On a wafer saw's front spindle, this part carries the cutting blade at 60,000 rpm. It stays on the shaft while operators change blades by hand. Heights run from the blade's rear face toward the shaft's tip.

- Shaft: taper of 1 in 5 on diameter, 14 mm across at −14 and 10.6 mm at +3, with a shoulder at −16. A round nut, 13 mm across, sits on the shaft's end from +4 to +10 and draws the part on.
- Blade: 55.56 mm across, bore 19.05 mm, hub 5 mm thick. A nut of 30 mm outside diameter, thread M18 × 1, clamps it from +5 to +11.
- Seen from the tip, the shaft turns anticlockwise. Peak torque is 0.29 N m.
- At full depth the wafer's surface is 26.97 mm from the axis.
- The blade must run true and square.
- Water and silicon slurry reach the part, and it must not rust.
- Quantity: 200 a year.

Running true decides most of this part. It weighs about 0.09 kg (11.6 cm³ of steel), so each micrometre off centre pulls with 0.09 × 10⁻⁶ × 6,283² = 3.6 N. The taper therefore centres it without play, and its back stops 2 mm short of the shaft's shoulder so that only the taper seats. Taper, blade face and blade seat are ground in one holding, and the part is balanced.

It is turned from 420 stainless, which resists the water and can be hardened. The thread is left unhardened, as only 1.5 mm of wall lies under its relief.

The 48 mm face backs the blade widely and clears the wafer by 3 mm. The seat is 19.04 mm across, 0.01 mm under the bore. It ends at 4.6 mm, so the nut presses on the 5 mm hub and not on the seat's shoulder. Where the seat meets the blade face, a grinding wheel cannot leave a sharp corner: its edge makes a radius of a tenth or two. With only 0.005 mm of room on each side, the edge of the blade's bore would ride on that radius, 0.07 to 0.16 mm off the face, and the blade would not lie square. The seat therefore has a relief groove at its foot, from 0 to +1 mm and 0.3 mm deep; 3.6 mm of seat remains to centre the blade. A 13.4 mm recess sinks the shaft's nut out of the way. The M18 × 1 thread is right-handed, so cutting drag tightens the blade's nut.

CAD program (build123d, mm):

```python
"""Right-hand blade flange."""

from build123d import *

def about(centre, size):
    return centre - size / 2, centre + size / 2


NOSE_TAPER = ((7, -14), (5.3, 3))  # 1 in 5
FLANGE_THREAD = (18, 1, 6.6, 12)
FLANGE_NUT_Z = (4, 10)
BLADE_BORE = 19.05
HUB_T = 5
CUT = Mode.SUBTRACT
WAYS = {"+X": (1, 0, 0), "-X": (-1, 0, 0), "+Y": (0, 1, 0), "-Y": (0, -1, 0), "+Z": (0, 0, 1), "-Z": (0, 0, -1)}


def way(word):
    return Vector(WAYS[word] if isinstance(word, str) else word)


def across(axis, at):
    """The sketch plane across an axis; its coordinates are the other two, in the order x, y, z."""
    return {"X": Plane.YZ.offset(at), "Y": Plane.XZ.offset(-at), "Z": Plane.XY.offset(at)}[axis]


def pull(sketch, axis, span, mode):
    extrude(sketch.sketch, amount=max(span) - min(span), dir=way("+" + axis), mode=mode)


def rounds(d, axis, span, centres=((0, 0),), mode=Mode.ADD, bore=0):
    """Bosses, pins, tubes or holes along an axis."""
    with BuildSketch(across(axis, min(span))) as circles:
        with Locations(*centres):
            Circle(d / 2)
            if bore:
                Circle(bore / 2, mode=CUT)
    pull(circles, axis, span, mode)


def outline(corners, plane):
    """A sketch through corners (u, v) or (u, v, radius)."""
    with BuildSketch(plane) as sketch:
        Polygon(*[c[:2] for c in corners], align=None)
        for c in corners:
            if len(c) > 2:
                fillet(sketch.vertices().sort_by_distance((c[0], c[1], 0))[0], c[2])
    return sketch


def turned(corners, mode=Mode.ADD):
    """A section of (radius, z) corners, revolved about z."""
    revolve(outline(corners, Plane.XZ).sketch, Axis.Z, mode=mode)


def thread_end(d, pitch, start, end, shoulder):
    """The section of a male thread from its relief at a shoulder to its chamfered tip."""
    root = d / 2 - 0.8 * pitch
    return [(root, shoulder), (root, start), (d / 2, start), (d / 2, end - 0.8 * pitch), (root, end)]


def hand_mark(d, z):
    """The groove that tells a left-hand thread."""
    rounds(d + 1, "Z", about(z, 1.5), mode=CUT, bore=d - 0.8)


left = False

seat, recess, shoulder = BLADE_BORE / 2 - 0.005, 6.7, HUB_T - 0.4
relief, relief_top = seat - 0.3, 1  # the groove at the seat's foot clears the radius that a grinding wheel leaves
with BuildPart() as flange:
    turned([*NOSE_TAPER[::-1], (13, NOSE_TAPER[0][1]), (13, -5, 2), (24, -2), (24, 0), (relief, 0), (relief, relief_top), (seat, relief_top), (seat, shoulder), *thread_end(*FLANGE_THREAD, shoulder),
            (recess, FLANGE_THREAD[3]), (recess, FLANGE_NUT_Z[0]), (NOSE_TAPER[1][0], FLANGE_NUT_Z[0])])
    if left:
        hand_mark(26, -11)

result = flange.part
```
